- Carries a driven wheel's shaft on a transfer cart, 160 a year.
- Datum: wheel's middle = 0, inward negative, along the axle, mm.
- Wall: 15 thick, from −135 to −120, with a 150 bore made before welding and eight 11 holes on a 176 circle. Screws enter from the wheel's side.
- Two taper roller bearings, 60 × 110 × 23.75, at −140 and −20 (outer faces). The inner one's cup is set by a loose ring from behind.
- Shaft seal 60 × 80 × 10, from −13 to −3.
- Reducer: 110 spigot, 10 long, and four M10 screws on a 165 circle, at −155.
- The wheel's rim and drum turn round the housing from −104 outward, 160 inside. Its hub begins at 0.
- Load: 23 kN up at 0, with 4 kN sideways at the floor, 200 below. 16 rpm, dusty.

To keep the overhang short, the housing reaches through the wall into the wheel. The outer bearing then sits only 20 from the wheel's middle.

It is turned from S355 hollow bar. One 110 bore runs from the back to a shoulder at −20. It takes both bearings, the setting ring and the reducer's spigot, and both bearing seats are cut in one chucking, so they line up.

The nose is 140 outside, which leaves 10 to the drum. Where it leaves the wall it bends with 23 × 0.12 + 4 × 0.2 = 3.6 kN m. The 140/110 ring takes that at about 21 MPa.

The flange is 200 × 20 and lies behind the wall. Eight M10 threads for the wall and four for the reducer go right through it, on separate circles. The pilot is 149.8, because a bore in a welded wall may have moved. A lip behind the seal stops it at the right depth.

The part in build123d (millimetres):

```python
"""Bearing housing."""

import math
from functools import cache
from build123d import *

WALL_X, WALL_T = 785, 15  # the walls that carry the wheel drives
WHEEL_X = 920
BEARING = (60, 110, 23.75)  # ISO 355 taper roller bearing 30212
BEARING_ABUTMENT = (70, 98, 4)  # of the 30212: shaft collar, housing shoulder, room for the cage
BEARING_U, SEAL, SEAL_U, SEAL_STOP_D = (-140, -20), (60, 80, 10), -13, 72  # the housing is packed with grease
WALL_U = WALL_X - WHEEL_X
HOUSING_D, HOUSING_PILOT, HOUSING_NOSE, HOUSING_FLANGE, HOUSING_BOLT_R = 200, 150, 140, 20, 88
HOUSING_PLAY = 0.2
REDUCER_U = WALL_U - HOUSING_FLANGE
REDUCER_BOLT_R = 82.5
CUT = Mode.SUBTRACT


def turn(point, angle):
    c, s = math.cos(math.radians(angle)), math.sin(math.radians(angle))
    return point[0] * c - point[1] * s, point[0] * s + point[1] * c


def circle(radius, count, first=0):
    return [turn((radius, 0), first + k * 360 / count) for k in range(count)]


HOUSING_BOLTS = circle(HOUSING_BOLT_R, 8, 22.5)
REDUCER_BOLTS = circle(REDUCER_BOLT_R, 4)


def rod(d, start, end, at=((0, 0),), axis="z", mode=Mode.ADD):
    """Cylinders along an axis; at gives the other two coordinates, in the order x, y, z."""
    k = "xyz".index(axis)
    with Locations(*[(*p[:k], (start + end) / 2, *p[k:]) for p in at]):
        Cylinder(d / 2, abs(end - start), rotation=((0, 90, 0), (90, 0, 0), (0, 0, 0))[k], mode=mode)


def bore(d, start, end, at=((0, 0),), axis="z"):
    rod(d, start, end, at, axis, CUT)


def chamfered(profile):
    """The corners (radius, z) of a turned section; a third number chamfers that corner."""
    out = []
    for before, (r, z, *c), after in zip(profile[-1:] + profile[:-1], profile, profile[1:] + profile[:1]):
        out += [(r + c[0] * (p[0] - r) / (far := math.dist(p[:2], (r, z))), z + c[0] * (p[1] - z) / far) for p in (before, after)] if c else [(r, z)]
    return out


def turned(profile, mode=Mode.ADD):
    revolve(Face(Wire.make_polygon([(r, 0, z) for r, z in chamfered(profile)])), Axis.Z, mode=mode)


HOUSING_PROFILE = [(BEARING[1] / 2, REDUCER_U, 1), (HOUSING_D / 2, REDUCER_U, 1), (HOUSING_D / 2, WALL_U, 1), ((HOUSING_PILOT - HOUSING_PLAY) / 2, WALL_U),
                   ((HOUSING_PILOT - HOUSING_PLAY) / 2, WALL_U + WALL_T, 1), (HOUSING_NOSE / 2, WALL_U + WALL_T), (HOUSING_NOSE / 2, SEAL_U + SEAL[2], 2),
                   (SEAL[1] / 2, SEAL_U + SEAL[2], 1), (SEAL[1] / 2, SEAL_U), (SEAL_STOP_D / 2, SEAL_U), (SEAL_STOP_D / 2, BEARING_U[1] + BEARING_ABUTMENT[2]),
                   (BEARING_ABUTMENT[1] / 2, BEARING_U[1] + BEARING_ABUTMENT[2]), (BEARING_ABUTMENT[1] / 2, BEARING_U[1]), (BEARING[1] / 2, BEARING_U[1])]


@cache
def make_bearing_housing():
    with BuildPart() as part:
        turned(HOUSING_PROFILE)
        bore(10, REDUCER_U, WALL_U, HOUSING_BOLTS + REDUCER_BOLTS)
    return part.part


result = make_bearing_housing()
```
